Round hand holes in a robot's two arm tubes give access to the cables, and one kind of lid should close all three of them against wood dust. Two holes are 70 mm across, in the flat side of a tube that is flat over 106 mm of its height and has 6 mm walls; the third is 50 mm across, in the underside of a tube that is flat over 84 mm of its width and has 4 mm walls. The lids carry no load, must not drop off when the arm brakes, and are opened only for cable repairs; 180 are needed a year.

The narrower tube and the larger hole set the size between them. Across the arm the lid has to stay within 84 mm of flat and still cover 70 mm, so it is 80 mm wide and overlaps the larger holes by 5 mm on each side.

There's no room for screws across the arm, but plenty along it. I make the lid 112 mm long and put two 5.5 mm holes 46 mm either side of the middle, 11 mm beyond the larger hole's edge. M5 screws go into threads in the tube walls. Two are enough for so light a lid, and they stay out of the narrow direction.

It is flat 2 mm DC01, laser-cut with 30 mm corner radii and painted. No folding is needed.

The model, in build123d:

```python
"""Arm cover."""

from build123d import *

DOWN = (Align.CENTER, Align.CENTER, Align.MAX)
CUT = Mode.SUBTRACT


def both(value):
    return -value, value


CLEAR = {4: 4.5, 5: 5.5, 6: 6.6, 8: 9, 10: 11, 12: 13.5}
SHEET = 2
ARM_COVER, ARM_COVER_R, ARM_COVER_SCREWS = (112, 80), 30, [(x, 0) for x in both(46)]


def lifted(points, z):
    return [(x, y, z) for x, y in points]


def drill(places, d, depth):
    """Holes that go down the z axis of each place."""
    with Locations(*places):
        Cylinder(d / 2, depth, align=DOWN, mode=CUT)


size = ARM_COVER
r = ARM_COVER_R
screws = ARM_COVER_SCREWS
screw = 5

with BuildPart() as cover:
    with BuildSketch():
        RectangleRounded(*size, r)
    extrude(amount=SHEET)
    drill(lifted(screws, SHEET), CLEAR[screw], SHEET)

result = cover.part
```
